Two TO-220 rectifiers stand upright on a circuit board and together give off 2.2 W; each needs a cooler, and the two coolers are clamped back to back by one M3 screw 15.6 mm above the board. Against each cooler lies an insulating pad 11.5 mm wide, which reaches from 3.6 mm above the screw to 13.4 mm below it, and a shoulder bush of 3.6 mm diameter enters the cooler by 1.0 mm from the pad's side. A fan moves the air, which is at up to 40 °C; the coolers should stay under 110 °C, have 10.8 mm of room to each side of the screw, and are needed at 1,000 a year.

Two flat plates would be mostly covered by the pads, so I bend each cooler into a channel, 19 mm wide, 19 mm long and 9.5 mm deep. The pair shows about 1,700 mm². With moving air at 25 W/m²K the rise is 2.2 / (25 x 0.0017), about 50 K, or some 90 °C in all.

The sheet is 1.2 mm 5052, laser-cut, bent and anodised black. This alloy takes an inner radius of one thickness, which leaves 14.2 mm of flat floor for the 11.5 mm pad. The bush ends 0.2 mm short of the back, so the two bushes never meet and the channels close flat on each other.

Three slots of 1.5 mm in each side make four fingers that let air through. They stop 0.75 mm outside the pad. The lower end hangs 2.1 mm above the board, and the 3.7 mm hole takes the bush.

CAD program (build123d, mm):

```python
"""Small sink."""

from build123d import *

TAB_HOLE = 3.7
SHEET_T = BEND_R = 1.2
CHANNEL_W, CHANNEL_L, CHANNEL_H, CHANNEL_TOP = 19, 19, 9.5, 5.5
SLOTS, SLOT_W = 3, 1.5
SLOT_Y = [CHANNEL_TOP + SLOT_W / 2 - (k + 1) * (CHANNEL_L + SLOT_W) / (SLOTS + 1) for k in range(SLOTS)]
WEB_W = CHANNEL_W - 2 * (SHEET_T + BEND_R) - SHEET_T  # between the slots' ends
UP = (Align.CENTER, Align.CENTER, Align.MIN)

with BuildPart() as sink:
    with BuildSketch(Plane.XZ.offset(-CHANNEL_TOP)):
        with Locations((0, CHANNEL_H)):
            RectangleRounded(CHANNEL_W, 2 * CHANNEL_H, BEND_R + SHEET_T)
            RectangleRounded(CHANNEL_W - 2 * SHEET_T, 2 * (CHANNEL_H - SHEET_T), BEND_R, mode=Mode.SUBTRACT)
            Rectangle(CHANNEL_W, CHANNEL_H, align=(Align.CENTER, Align.MIN), mode=Mode.SUBTRACT)
    extrude(amount=CHANNEL_L)
    with Locations(*[(s * (WEB_W + CHANNEL_W) / 2, y) for s in (-1, 1) for y in SLOT_Y]):
        Box(CHANNEL_W, SLOT_W, CHANNEL_H, align=UP, mode=Mode.SUBTRACT)
    Hole(TAB_HOLE / 2)  # takes the bush

result = sink.part
```
